The single front wheel of a sweeper steers about this vertical shaft. All heights are from the top of the wheel fork's crown, which is 282 mm above the ground. The crown has a 30.2 mm hole and four holes for M8 on a 68 mm circle.

Two 30207 tapered bearings (35 mm bore) lie between 36 and 132 mm, and are preloaded from above. A 45 mm lip seal runs at 24 to 34 mm. A gear with a 30 mm bore and an 8 mm key sits at 132 to 166 mm, with an M25 × 1.5 nut on top. A 16 mm bush at 189 to 198 mm centres the motor's plate, which is lifted off upward. Above it is a magnet ring with a 10 mm bore, from 203 to 215 mm.

The wheel carries 2.9 kN and can scrub sideways with 2.3 kN at the ground. Steering peaks at 200 N m. We need 200 a year.

Everything above the flange goes on from the top, so the diameters step down: 45, 35, 30, 25, 16 and 10 mm. The shaft is rough-turned from 42CrMo4, quenched and tempered to 900 to 1,000 MPa, then finished in two chuckings, with all the seats in one so that they run true, and zinc-plated. The heat treatment comes after roughing, because the middle of a bar thick enough for the flange hardens less than its skin, and the 35 mm section lies in that middle. It costs a second trip to the lathe. Above 1,000 MPa, the zinc bath could make the steel brittle.

The scrub force is the worst load. At the lower bearing's shoulder it gives 2,300 N × 318 mm = 730 N m, and about 173 MPa in the 35 mm section. C45 bears that in a plain section. But the bending changes sides as the wheel steers left and right, so a crack could start in a sharp corner at this shoulder. The corner therefore has a radius of 1.2 mm; the 30207 has room for 1.5. That alone isn't enough: with this radius the step still about doubles the stress, to some 350 MPa, and C45 endures only about 240 when the bending changes sides. Hence the 42CrMo4, which endures about 370. That is a thin margin, at the worst load.

The lower cone has a press seat of 35.02 mm. The upper seat is 34.98, so its cone can slide while the nut sets the preload. The 45 mm collar below is both shoulder and seal track.

At the bottom a 90 mm flange, 14 mm thick, takes four M8 threads, and a 30 mm spigot centres it in the crown. The keyseat is 28 mm long and 4 mm deep. At 200 N m its flank sees 13.3 kN, about 167 MPa over the straight 20 mm.

The model, in build123d:

```python
"""Kingpin, of 42CrMo4 quenched and tempered to 900 to 1,000 MPa. z = 0 is the ground, so the top of the crown is at z = 282."""

import math
from build123d import *

CROWN_Z = 272
CROWN_T = 10
LOW_BEARING_Z, HIGH_BEARING_TOP, GEAR_Z, GEAR_WIDTH, MOUNT_Z, MOUNT_T = 318, 414, 428, 20, 472, 8


def sin(angle):
    return math.sin(math.radians(angle))


def cos(angle):
    return math.cos(math.radians(angle))


def polar(radius, angle, centre=(0, 0)):
    return centre[0] + radius * cos(angle), centre[1] + radius * sin(angle)


def ring(radius, count, start=0, centre=(0, 0)):
    return [polar(radius, start + 360 * k / count, centre) for k in range(count)]


BASE = (Align.CENTER, Align.CENTER, Align.MIN)


def boss(d, z0, z1, *points, mode=Mode.ADD):
    with Locations(*[(x, y, min(z0, z1)) for x, y in points or [(0, 0)]]):
        Cylinder(d / 2, abs(z1 - z0), align=BASE, mode=mode)


def drill(d, z0, z1, *points):
    boss(d, z0, z1, *points, mode=Mode.SUBTRACT)


def lathe(profile):
    """A solid of revolution about z, from corners given as (diameter, z)."""
    with BuildPart() as part:
        with BuildSketch(Plane.XZ):
            Polygon(*[(d / 2, z) for d, z in profile], align=None)
        revolve(axis=Axis.Z)
    return part.part


CROWN_TOP, GEAR_TOP, MOUNT_TOP = CROWN_Z + CROWN_T, GEAR_Z + GEAR_WIDTH, MOUNT_Z + MOUNT_T
CROWN_SCREWS = ring(34, 4, 45)
CONE_SEAT = 35.02
SHOULDER_R = 1.2  # in the corner under the lower cone, where the shaft bends most; a 30207 has room for 1.5
UPPER_CONE_SEAT = 34.98
KINGPIN_THREAD, KINGPIN_KEY = (GEAR_TOP - 2, GEAR_TOP + 14), (8, 28, 4, GEAR_Z + 1)  # key to DIN 6885: width, length, depth in the shaft, middle
KINGPIN = [(0, CROWN_TOP - 6), (29, CROWN_TOP - 6), (30, CROWN_TOP - 5.5), (30, CROWN_TOP), (89, CROWN_TOP), (90, CROWN_TOP + 0.5), (90, CROWN_TOP + 13.5), (89, CROWN_TOP + 14),
           (45, CROWN_TOP + 14), (45, LOW_BEARING_Z - 1), (43, LOW_BEARING_Z), (CONE_SEAT, LOW_BEARING_Z), (CONE_SEAT, LOW_BEARING_Z + 20), (UPPER_CONE_SEAT, LOW_BEARING_Z + 21),
           (UPPER_CONE_SEAT, HIGH_BEARING_TOP - 3), (33, HIGH_BEARING_TOP - 2),
           (29.97, HIGH_BEARING_TOP - 2), (29.97, KINGPIN_THREAD[0] - 0.5), (29, KINGPIN_THREAD[0]), (22.5, KINGPIN_THREAD[0]), (22.5, KINGPIN_THREAD[0] + 3), (25, KINGPIN_THREAD[0] + 3),
           (25, KINGPIN_THREAD[1] - 1.5), (22, KINGPIN_THREAD[1]), (15.97, KINGPIN_THREAD[1]), (15.97, MOUNT_TOP), (14, MOUNT_TOP + 1), (9.97, MOUNT_TOP + 1),
           (9.97, MOUNT_TOP + 17.5), (9, MOUNT_TOP + 18), (0, MOUNT_TOP + 18)]


def keyseat(key, d):
    """The seat of a key in a shaft about z, on its +x side."""
    width, length, depth, z = key
    extrude(Plane.YZ.offset(d / 2 - depth) * key_outline(length, width, z), depth + 1, mode=Mode.SUBTRACT)


def key_outline(length, width, z):
    with BuildSketch() as sketch:
        with Locations((0, z)):
            SlotOverall(length, width, rotation=90)
    return sketch.sketch.face()


with BuildPart() as part:
    add(lathe(KINGPIN))
    fillet(part.edges().sort_by_distance((0, CONE_SEAT / 2, LOW_BEARING_Z))[0], SHOULDER_R)
    drill(8, CROWN_TOP, CROWN_TOP + 14, *CROWN_SCREWS)
    keyseat(KINGPIN_KEY, 30)

result = part.part
```
